A forklift senses its pallet with a sprung flap on two sliding rods. Design the tube that guides one rod. Position x is measured along the rod, in the direction in which the pallet pushes.

1. The rod is 9.8 mm in diameter. It runs in two bought flanged bushes, one in each end: 10 mm bore, 12 mm outside, with an 18 mm flange 1 mm thick.
2. A carrier plate holds the tube at x 65 to 90 and is welded to it.
3. The flap's back rests at x −25. After 30 mm of travel it shall stop on the front bush's flange.
4. A spring of 19 mm inside diameter surrounds the tube ahead of the plate.
5. The pallet may push 74 mm above the rod; the flap must not jam.

Dusty indoor air. 300 a year.

Jamming decides the length. A push 74 mm off the rod loads the two bushes sideways. With friction of 0.2, a guide shorter than 2 × 0.2 × 74 = 30 mm would lock. A tube of 105 mm keeps friction to roughly 30% of the push, which leaves room for dust.

The flap stops at x 5 on a 1 mm flange, so the tube starts at x 6 and ends at x 111.

Precision tube of 11 mm bore and 16 mm outside diameter, in S235, is sawn to length and its bore opened to 12 mm. That suits the bushes, and the outside leaves 1.5 mm to the spring all round. Boring a solid bar would give the same part with more work.

Welding to the plate can pinch a 2.5 mm wall. A tube drawn to 12 mm may also be a tenth of a millimetre too wide, which no reamer mends and which leaves a pressed bush loose. The 11 mm bore is therefore drilled out and reamed to 12 H7 after welding, and the bushes are pressed in last. The weld runs round the plate's rear face only: in front, a fillet of more than 1.5 mm would foul the spring.

CAD program (OpenSCAD, mm):

```openscad
// Guide tube, stood on its front end: z runs along the rod, and z = 0 lies at the brief's x 6.

$fn = 96;

eps = 0.01;

// Guide tube
bore = 12;
od = 16;
length = 105;

module sleeve(bore, od, length) {
    difference() {
        cylinder(d = od, h = length);
        translate([0, 0, -eps])
            cylinder(d = bore, h = length + 2 * eps);
    }
}

sleeve(bore, od, length);
```
